The track tensioner pushes against an M10 screw, and this piece holds the screw in the suspension arm. Number needed: 300 a year.

The arm has two S235 side plates, 4 mm thick and 39 mm apart inside. Take the screw's axis, midway between them, as datum. The side plates reach 21 mm below the axis and well above it. Each can have a slot up to 11 mm high, centred 10 mm below the axis; its width will follow your piece. The arm is a welded, zinc-plated assembly.

Thrust along the screw is 2.1 kN as set, and 3.1 kN when a stone drives the tensioner to its end. A fitter turns the screw by spanner, in mud, a few times a year, and the screw must stay square to the piece.

A short, thick bridge between the side plates serves as both beam and nut. I cut it by laser from 12 mm S235, which welds to the arm.

Thickness comes from the thread: 12 mm gives the M10 screw eight turns, enough to guide it square. As a beam it is then lightly loaded. 3080 × 43 / 4 / (26 × 12² / 6) = 53 MPa beside the hole.

The plate is 39 mm wide, to fill the gap, and 36 mm high about the axis, so it ends 3 mm above the side plates' lower edge. A tab on each side, 10 mm high and 4 mm long, enters the slot 10 mm below the axis. The tabs set the height in the weld jig and carry thrust into the side plates besides the weld.

The thread is tapped after welding, so heat can't distort it, and it is masked when the arm is plated.

CAD program (CadQuery, mm):

```python
"""Screw plate. Across the legs of the arm, about the tension screw."""

import cadquery as cq

CLEVIS = 39
PLATE_T = 4
SPRING_Z = 101
SCREW_PLATE_T = 12
SCREW_TAB_Z = 91
SCREW_TAB_H = 10

tabs = (
    cq.Workplane("XY")
    .center(0, SCREW_TAB_Z - SPRING_Z)
    .rect(CLEVIS + 2 * PLATE_T, SCREW_TAB_H)
    .extrude(SCREW_PLATE_T)
)

plate = (
    cq.Workplane("XY")
    .rect(CLEVIS, 2 * (SPRING_Z - SCREW_TAB_Z) + SCREW_TAB_H + 6)
    .extrude(SCREW_PLATE_T)
    .edges("|Z")
    .fillet(1)
    .union(tabs)
    .faces(">Z")
    .workplane(origin=(0, 0, 0))
    .hole(10)
)

result = plate
```
